The rotor of our stepper motor needs toothed pole rings, four in each motor, so 200,000 a year. They work in pairs with a magnet between them, and the magnet's flux must leave through the teeth.

The stator around them has a 24 mm bore and is 31 mm long, with teeth 0.63 mm wide at a 7.2° pitch. Four rings and two magnets, each 1.5 mm thick, must fill that length. Air gap: 0.05 to 0.1 mm, even all round. The magnets are 20.5 mm across with a 7.3 mm bore and are glued to the rings' faces. All of it sits on a 7 mm shaft, knurled under the rings. Each ring passes on up to 0.15 N m, at 600 rpm at most.

The 31 mm length less two magnets leaves 28 mm, so each ring is 7 mm: twenty sheets of 0.35 mm electrical steel, stamped and interlocked in the die.

The stator's 7.2° pitch means 50 teeth. The gaps are 0.88 mm wide and 0.5 mm deep. That leaves teeth 0.62 mm wide at the tip, matching the stator's, and 0.55 mm at the root, still 1.6 sheet thicknesses for the punch.

Stamping alone won't hold the air gap, so the outside is ground to 23.84 mm after stacking, which leaves 0.08 mm. The bore is 6.99 mm and plain: the shaft's smooth part centres the ring and the knurl grips it. Between bore and teeth the iron is solid, with no holes, so flux from the whole magnet face can reach the teeth.

The part in CadQuery (millimetres):

```python
"""Rotor core."""

import cadquery as cq

PRESS = 0.01
STACK_L = 31
ROTOR_TEETH = 50
BORE_D, AIR_GAP = 24, 0.08
GAP_W, GAP_DEPTH = 0.88, 0.5  # between the fine teeth
MAGNET_L = 1.5
HUB_D = 7
ROTOR_SETS = 2  # each a magnet between two cores; the flux reaches all the sheets of a short core
ROTOR_D, SET_L = BORE_D - 2 * AIR_GAP, STACK_L / ROTOR_SETS
CORE_L = (SET_L - MAGNET_L) / 2
stock = 0

core = (
    cq.Workplane("XY")
    .circle(ROTOR_D / 2 + stock)
    .circle((HUB_D - PRESS) / 2)  # the plain bar centres it, the knurl's crests grip it
    .extrude(CORE_L)
    .polarArray(ROTOR_D / 2, 0, 360, ROTOR_TEETH)
    .rect(2 * GAP_DEPTH, GAP_W)
    .cutBlind(CORE_L)
)

result = core
```
